An arm's forearm has to carry a ball-shaped wrist from one side, so that the hand can bend 115° each way. The ball's centre is the origin, z runs along the forearm toward the hand, and y is the bend axis.

The ball is Ø114, flattened at y = 46. Its output stands out on that side: Ø55, ending at y = 67.5, with six M3 threads on Ø46, one of them 10° out of step. A housing round it, which turns with the ball, needs Ø70 up to y = 62.5.

The forearm ends in a face at z = −95 with a Ø43.92 spigot, 3 mm high, and two Ø4 dowels on Ø52, at 135° and 255° from x. A split ring, Ø88 outside, Ø61 inside and 12.6 mm high, clamps a Ø68 flange, 4 mm thick, against that face, and reaches up to z = −88.2.

Leads of 3.2 and 2.4 mm go hidden from the forearm to the output's centre. The wrist and its load weigh 13 kg; bending peaks at 30 N m and forearm roll at 54 N m. We build 40 a year.

A hidden duct that curves round a ball cannot be drilled or milled in one piece. I therefore sand-cast the bracket in aluminium A356 round one core. The mould parts on the plane of symmetry, and only foot and head are machined. Black paint covers the rest.

The body is a swan neck of elliptical sections that fan round the ball, about 5 mm away from it at the closest. It ends in a Ø88 head, 2 mm clear of the ball's flat.

The neck is lightly loaded. Where it meets the head it is an ellipse of 78 x 29 mm round a duct of 36 x 8 mm. The forearm's 54 N m twist it with about 16 × 54,000 / (π × 78 × 29²) = 4 MPa.

In the head, a 4 mm floor takes the six M3 screws, and a Ø29 hole lets the leads out into a Ø54 pocket, where they turn into the duct. The pocket is open outward for the screwdriver, with a Ø68 seat for a cover. Where the duct enters the pocket, its roof runs low, from y = 76 at z = −37 to y = 77 at the pocket's edge, which leaves about 4 mm of wall under that seat. With the duct's last two sections 2 mm higher, the roof would bulge to y = 80 and leave only about 1 mm, and a core that shifts by as much would break through.

CAD program (CadQuery, mm):

```python
"""Wrist bracket. A hollow casting that sweeps from the forearm to the ball's side."""

import math
import cadquery as cq

PITCH = 0.45  # of M2.5
CLEARANCE = 3.4  # for M3
WRIST_END = 55  # diameter of the drive's end bands
WRIST_CIRCLE = 46
WRIST_LUG = 4  # what the bracket's screws clamp
BEND_LENGTH = 63.5
BEND_FLANGE = 5
DOWEL_LENGTH, DOWEL_DEPTH = 10, 5.5
SIX_ANGLES = range(15, 360, 60)
BEND_DRIVE_Y = 4
HEAD_SEAT = BEND_DRIVE_Y + BEND_LENGTH
BEND_ROOM = 70
BEND_ROOM_Y = HEAD_SEAT - BEND_FLANGE
HEAD_OPENING = 29
WRIST_FOOT_Z = -88
WRIST_FOOT = 84
COUPLING = 68
COUPLING_NECK = 60
COUPLING_PILOT = 44
COUPLING_TOP = WRIST_FOOT_Z - 3
COUPLING_FACE = WRIST_FOOT_Z - 7
COUPLING_DOWEL_CIRCLE, COUPLING_DOWEL_ANGLES = 52, (45, 165)
SPANNER_HOLE, SPANNER_DEPTH, SPANNER_Z, SPANNER_ANGLES = 6, 6, WRIST_FOOT_Z + 5, range(180, 361, 45)
HEAD_DISC, HEAD_INNER, HEAD_OUTER, HEAD_ROUND = 88, 48, 86, 12
WRIST_COVER, WRIST_COVER_Y, WRIST_COVER_CIRCLE, WRIST_POCKET = 68, 81, 60, 54
SWAN_NECK = (((-42, -88), (42, -88), 42), ((-40, -77), (47, -83), 42), ((-27, -67), (54, -79), 42), ((0, -62), (62, -73), 41),
             ((28, -59), (70, -65), 40), ((48, -49), (79, -52), 39), ((55, -34), (84, -35), 39), ((57, -12), (85, -12), 39))
SWAN_DUCT = (((-21, -91), (21, -91), 21), ((-20, -81), (33, -82), 24), ((-3, -71), (45, -75), 25), ((31, -66), (57, -67), 22),
             ((56, -51), (70, -52), 19), ((68, -36), (76, -37), 18), ((73, -16), (78, -16), 16))  # the roof stays about 4 mm under the cover's seat


def polar(diameter, angle):
    return diameter / 2 * math.cos(math.radians(angle)), diameter / 2 * math.sin(math.radians(angle))


def keyed(angles):
    """A bolt circle with one hole out of step, so that the joint goes together one way only."""
    return [a + 10 * (k == 3) for k, a in enumerate(angles)]


def swan_neck(rows):
    """A body lofted through ellipses that fan round the ball."""
    wires = []
    for inner, outer, half_width in rows:
        a, b = cq.Vector(0, *inner), cq.Vector(0, *outer)
        across = b - a
        wires.append(cq.Wire.makeEllipse(across.Length / 2, half_width, (a + b) * 0.5, cq.Vector(1, 0, 0).cross(across), across))
    return cq.Workplane(obj=cq.Solid.makeLoft(wires))


def across_y(y):
    """A workplane that faces +y, with its angles counted from z toward x."""
    return cq.Workplane("ZX", origin=(0, y, 0))


bend = HEAD_ROUND * (1 - math.sqrt(0.5))
head = (
    cq.Workplane("XY")
    .moveTo(0, HEAD_INNER)
    .lineTo(HEAD_DISC / 2 - 6, HEAD_INNER)
    .lineTo(HEAD_DISC / 2, HEAD_INNER + 3)
    .lineTo(HEAD_DISC / 2, HEAD_OUTER - HEAD_ROUND)
    .threePointArc((HEAD_DISC / 2 - bend, HEAD_OUTER - bend), (HEAD_DISC / 2 - HEAD_ROUND, HEAD_OUTER))
    .lineTo(0, HEAD_OUTER)
    .close()
    .revolve(360, (0, 0, 0), (0, 1, 0))
)

coupling_face = cq.Workplane("XY", origin=(0, 0, COUPLING_FACE))
coupling = (
    coupling_face.circle(COUPLING / 2).extrude(COUPLING_TOP - COUPLING_FACE)
    .faces("<Z").edges().chamfer(0.3)
    .union(coupling_face.circle(COUPLING_NECK / 2).extrude(WRIST_FOOT_Z - COUPLING_FACE))
)

bracket = swan_neck(SWAN_NECK).union(head).union(coupling).cut(swan_neck(SWAN_DUCT))

# Coupling's pilot and dowels
bracket = (
    bracket.copyWorkplane(coupling_face)
    .circle(COUPLING_PILOT / 2).cutBlind(WRIST_FOOT_Z + 1 - COUPLING_FACE)
    .copyWorkplane(coupling_face)
    .pushPoints([polar(COUPLING_DOWEL_CIRCLE, a + 90) for a in COUPLING_DOWEL_ANGLES])
    .circle(4.05 / 2).cutBlind(DOWEL_LENGTH - DOWEL_DEPTH + 0.5)
)

# Room for both drives, and the pocket under the cover
bracket = (
    bracket.copyWorkplane(across_y(HEAD_INNER))
    .circle(BEND_ROOM / 2).cutBlind(BEND_ROOM_Y - HEAD_INNER)
    .copyWorkplane(across_y(HEAD_INNER))
    .circle(WRIST_END / 2).cutBlind(HEAD_SEAT - HEAD_INNER)
    .copyWorkplane(across_y(WRIST_COVER_Y))
    .circle(WRIST_COVER / 2).cutBlind(HEAD_OUTER + 2 - WRIST_COVER_Y)
    .copyWorkplane(across_y(HEAD_SEAT + WRIST_LUG))
    .circle(WRIST_POCKET / 2).cutBlind(WRIST_COVER_Y - HEAD_SEAT - WRIST_LUG)
    .copyWorkplane(across_y(HEAD_SEAT))
    .circle(HEAD_OPENING / 2).cutBlind(WRIST_LUG)
    .copyWorkplane(across_y(HEAD_SEAT))
    .pushPoints([polar(WRIST_CIRCLE, a) for a in keyed(SIX_ANGLES)])
    .circle(CLEARANCE / 2).cutBlind(WRIST_LUG)
)

# Blind threads for the cover's screws, with the core hole below them
grip = 5
for diameter, depth in ((2.5 - PITCH, grip + 4 * PITCH), (2.5, grip + 2 * PITCH)):
    bracket = (
        bracket.copyWorkplane(across_y(WRIST_COVER_Y))
        .polarArray(WRIST_COVER_CIRCLE / 2, 0, 360, 3)
        .circle(diameter / 2).cutBlind(-depth)
    )

# Spanner holes round the foot
for angle in SPANNER_ANGLES:
    rim = cq.Plane(origin=(*polar(WRIST_FOOT + 2, angle), SPANNER_Z), xDir=(0, 0, 1), normal=(*polar(2, angle), 0))
    bracket = bracket.copyWorkplane(cq.Workplane(rim)).circle(SPANNER_HOLE / 2).cutBlind(-SPANNER_DEPTH)

result = bracket
```
